Each side of a robot's forked forearm has a belt drive that must be closed against dust and knocks. One design has to serve both sides.

Datum: wrist axis on the fork's sealing face; x points forward, z up.
- Sealing face: 57 mm radius round the axis, running back 114 mm wide and widening to 128 mm near its end at x = −338. The fork rises 15 mm in a step 0.4 mm behind this end.
- M4 threads: (51, 0); x = 0, −104 and −244 at z = ±51; x = −318 at z = ±56.
- Pulleys, 35 mm across, at x = 0 and at −162.5 on one side or −232.5 on the other. Their screw heads stand 13.2 mm above the face; the belt is 34 mm wide.
- Customers' accessories: M4 threads at x = −76 and −31, z = ±45.
- Sealed with liquid gasket. 800 a year.

Being symmetrical about its long centre line, the cover fits either side when turned over, so one pattern makes both. Its room runs the whole length and clears both pulley positions.

A356 is sand cast over a flat core. The crown stands 18 mm above the sealing face with a 3.5 mm wall, which leaves 1.3 mm over the pulley screws. It is flat for 34 mm each side of the middle, wider than belt and pulleys need, then falls 1 in 2 towards the rim.

The rim is 6 mm wide and is faced flat for the gasket. Inside, 15 mm bosses stand round the nine screws. The heads sit in 8 mm counterbores on 5 mm of metal, partly sunk where the crown slopes away. Four more bosses take the accessory threads, which end inside the metal, so dust finds no way in. All drilling is done from outside in one clamping. The rear end stays as cast, only 0.4 mm from the fork's step, and over the cover's length sand casting varies by more than that. So the casting is drilled with this end against stops, and the foundry keeps gate and feeders off it. The error in length then falls at the round front end, where nothing stands in its way.

CAD program (build123d, mm):

```python
"""Side cover. The wrist axis runs along y; the sealing face lies at y = 70, and the crown rises from it to y = 88."""

import math
from typing import NamedTuple
from build123d import *

def polar(radius, angle, at=(0, 0)):
    return (at[0] + radius * math.cos(math.radians(angle)), at[1] + radius * math.sin(math.radians(angle)))


def grid(us, vs):
    return [(u, v) for u in us for v in vs]


def both(v):
    return (-v, v)


def rect(wide, high, r, at=(0, 0)):
    """An outline is a list of corner circles (u, v, r), anticlockwise, joined by their tangents; a negative r is hollow."""
    return [(at[0] + a * (wide / 2 - r), at[1] + b * (high / 2 - r), r) for a, b in ((1, -1), (1, 1), (-1, 1), (-1, -1))]


def disc(d, at=(0, 0)):
    return [(*at, d / 2)]


def grown(outline, by):
    return [(u, v, r + by) for u, v, r in outline]


G18 = 9.728  # ISO 228 G1/8
PITCH = {3: 0.5, 4: 0.7, 5: 0.8, 6: 1, 8: 1.25, 10: 1.5, 12: 1.75, 16: 2, G18: 0.907}
CLEAR = {3: 3.4, 4: 4.5, 5: 5.5, 6: 6.6, 8: 9, 10: 11, 12: 13.5, 16: 17.5}
DRILL_POINT, RUN_OUT, REAM_RUN_OUT, LEAD = 140, 3, 1, 0.5
WRIST_R = 57
FORK_Y = 70
COVER_REAR, COVER_FACE, COVER_FLAT, COVER_SEAT, COVER_WALL = -338, 88, 34, 75, 3.5
FORK_SIDE = [(0, 0, WRIST_R), (-255, 157, -100), (-310, 34, 30), (-323, 49, 15), (-323, -49, 15), (-310, -34, 30), (-255, -157, -100)]
COVER_SCREWS = [(51, 0), *grid((0, -104, -244), both(51)), *grid([-318], both(56))]
COVER_BOSSES = grid((-76, -31), both(45))
CUT, KEEP = Mode.SUBTRACT, Mode.INTERSECT


def level(axis, w):
    """The sketch plane square to an axis at w. Its u, v are y, z on "X"; x, z on "Y"; x, y on "Z". A slanted axis is a Plane."""
    if isinstance(axis, Plane):
        return axis.offset(w)
    return {"X": Plane.YZ.offset(w), "Y": Plane.XZ.offset(-w), "Z": Plane.XY.offset(w)}[axis]


def spot(axis, at, w):
    return level(axis, w).from_local_coords((at[0], at[1], 0))


def way(axis, a=0, b=1):
    """The direction from level a to level b."""
    return (level(axis, b).origin - level(axis, a).origin).normalized()


def tangents(outline):
    """For each corner circle of an outline, the points where the edge meets and leaves it."""
    lines = []
    for (u0, v0, r0), (u1, v1, r1) in zip(outline, outline[1:] + outline[:1]):
        a = math.atan2(v1 - v0, u1 - u0) - math.acos((r0 - r1) / math.hypot(u1 - u0, v1 - v0))
        lines.append((polar(r0, math.degrees(a), (u0, v0)), polar(r1, math.degrees(a), (u1, v1))))
    return [(lines[k - 1][1], lines[k][0]) for k in range(len(outline))]


def sketch(outline, plane=Plane.XY):
    if len(outline) == 1:
        u, v, r = outline[0]
        return plane * Face(Wire.make_circle(r, Plane((u, v, 0))))
    edges, ends = [], tangents(outline)
    for (u, v, r), (meets, leaves), (onward, _) in zip(outline, ends, ends[1:] + ends[:1]):
        if math.dist(meets, leaves) > 1e-6:
            a, b = (math.degrees(math.atan2(p[1] - v, p[0] - u)) for p in (meets, leaves))
            half = (b - a) % 360 / 2 if r > 0 else -((a - b) % 360) / 2
            edges.append(Edge.make_three_point_arc(meets, polar(abs(r), a + half, (u, v)), leaves))
        edges.append(Edge.make_line(leaves, onward))
    return plane * Face(Wire(edges))


def pad(axis, outline, a, b, mode=Mode.ADD):
    """Extrudes an outline from level a to level b."""
    return extrude(sketch(outline, level(axis, a)), abs(b - a), dir=way(axis, a, b), mode=mode)


def rods(axis, places, d, a, b, mode=Mode.ADD):
    return extrude([sketch(disc(d, at), level(axis, a)) for at in places], abs(b - a), dir=way(axis, a, b), mode=mode)


def drafted(axis, outline, steps, mode=Mode.ADD):
    """Lofts an outline through steps of (level, growth)."""
    return loft([sketch(grown(outline, by), level(axis, w)) for w, by in steps], ruled=True, mode=mode)


def half_section(axis, profile, at):
    plane = Plane(spot(axis, at, 0), x_dir=level(axis, 0).x_dir, z_dir=level(axis, 0).x_dir.cross(way(axis)))
    corners = []
    for before, here, after in zip(profile[-1:] + profile[:-1], profile, profile[1:] + profile[:1]):
        tip = Vector(here[:2])
        back, on = ((Vector(p[:2]) - tip).normalized() for p in (before, after))
        half, r = math.radians(back.get_angle(on)) / 2, here[2] if len(here) > 2 else 0
        corners.append([tip + back * (r / math.tan(half)), tip + (back + on).normalized() * (r / math.sin(half) - r), tip + on * (r / math.tan(half))] if r else [tip])
    edges = []
    for here, after in zip(corners, corners[1:] + corners[:1]):
        if len(here) > 1:
            edges.append(Edge.make_three_point_arc(*here))
        edges.append(Edge.make_line(here[-1], after[0]))
    return plane * Face(Wire(edges))


def turned(axis, profile, at=(0, 0), mode=Mode.ADD):
    """Revolves a profile of (radius, level) or (radius, level, blend) about an axis through at."""
    return revolve(half_section(axis, profile, at), Axis(spot(axis, at, 0), way(axis)), mode=mode)


class Bore(NamedTuple):
    """A round seat or face, milled from top to floor. cored: what is open already; a fit has a finish pass and a lead-in."""
    name: str
    axis: object
    places: list
    d: float
    top: float
    floor: float
    cored: float = 0
    fit: bool = False
    spigot: float = 0  # the diameter of what stays standing in the middle


class Pocket(NamedTuple):
    """All that lies inside an outline is milled away from top to floor."""
    name: str
    axis: object
    outline: list
    top: float
    floor: float
    band: float = math.inf  # the metal reaches only this far in from the outline


class Drilled(NamedTuple):
    name: str
    axis: object
    places: list
    d: float
    top: float
    floor: float
    reamed: bool = False


class Tapped(NamedTuple):
    """The thread reaches floor, and the tap drill RUN_OUT pitches further."""
    name: str
    axis: object
    places: list
    d: float
    top: float
    floor: float


def tap_drill(d):
    return round(d - PITCH[d] + 0.01, 1)


def ream_drill(d):
    return round(d) - (0.2 if d < 13 else 0.5)


def cut_profile(cut):
    """The section of a round cut, as (radius, depth)."""
    r, deep, cone = cut.d / 2, abs(cut.floor - cut.top), math.tan(math.radians(90 - DRILL_POINT / 2))
    if isinstance(cut, Tapped):
        core, end = tap_drill(cut.d) / 2, deep + RUN_OUT * PITCH[cut.d]
        return [(0, 0), (r, 0), (r, deep), (core, deep), (core, end), (0, end + core * cone)]
    if isinstance(cut, Drilled) and cut.reamed:
        core, end = ream_drill(cut.d) / 2, deep + REAM_RUN_OUT
        return [(0, 0), (r, 0), (r, deep), (core, deep), (core, end), (0, end + core * cone)]
    if isinstance(cut, Drilled):
        return [(0, 0), (r, 0), (r, deep), (0, deep + r * cone)]
    if cut.spigot:
        return [(r, 0), (r, deep), (cut.spigot / 2, deep), *([(cut.spigot / 2, LEAD), (cut.spigot / 2 - LEAD, 0)] if cut.fit else [(cut.spigot / 2, 0)])]
    return [(0, 0), *([(r + LEAD, 0), (r, LEAD)] if cut.fit else [(r, 0)]), (r, deep), (0, deep)]


def machine(cuts):
    """Takes seats, pockets and holes out of the part that is being built."""
    for cut in cuts:
        if isinstance(cut, Pocket):
            pad(cut.axis, cut.outline, cut.top, cut.floor, CUT)
            continue
        profile = [(r, cut.top + math.copysign(deep, cut.floor - cut.top)) for r, deep in cut_profile(cut)]
        add([Solid.revolve(half_section(cut.axis, profile, at), 360, Axis(spot(cut.axis, at, 0), way(cut.axis))) for at in cut.places], mode=CUT)


def cover_crown(wall, mode):
    """The bevelled crown of a side cover, or with a wall the room under it."""
    top = [(0, 0, COVER_FLAT), (COVER_REAR - 60, 0, COVER_FLAT)]
    drafted("Y", top, [(FORK_Y - 5, 46 - wall * 2.3), (COVER_FACE - wall, -wall * 0.3)], mode)


def cover_room():
    with BuildPart() as room:
        drafted("Y", grown(FORK_SIDE, -6), [(FORK_Y - 3, 0), (COVER_FACE, -1)])
        cover_crown(COVER_WALL, KEEP)
        rods("Y", COVER_SCREWS + COVER_BOSSES, 15, FORK_Y - 3, COVER_FACE, CUT)
    return room.part


def cast_side_cover():
    with BuildPart() as cover:
        drafted("Y", FORK_SIDE, [(FORK_Y - 2, 0), (COVER_FACE + 1, -0.6)])
        cover_crown(0, KEEP)
        for at in COVER_BOSSES:
            turned("Y", [(0, COVER_SEAT), (6.5, COVER_SEAT), (5.5, COVER_FACE - 1, 1), (0, COVER_FACE - 1)], at)
        add(cover_room(), mode=CUT)
    return cover.part


# The holes are drilled with the rear end against stops, as it stays as cast and lies 0.4 mm from the fork's step.
SIDE_COVER_CUTS = [
    Pocket("sealing face", "Y", rect(420, 150, 26, (-140, 0)), FORK_Y - 2, FORK_Y),
    Bore("screw seats", "Y", COVER_SCREWS, 8, COVER_FACE - 4, COVER_SEAT),
    Drilled("screw holes", "Y", COVER_SCREWS, CLEAR[4], COVER_SEAT, FORK_Y - 0.1),
    Tapped("accessory threads", "Y", COVER_BOSSES, 4, COVER_FACE - 1, COVER_FACE - 9),
]
casting = cast_side_cover()
cuts = SIDE_COVER_CUTS

with BuildPart() as piece:
    add(casting)
    machine(cuts)

result = piece.part
```
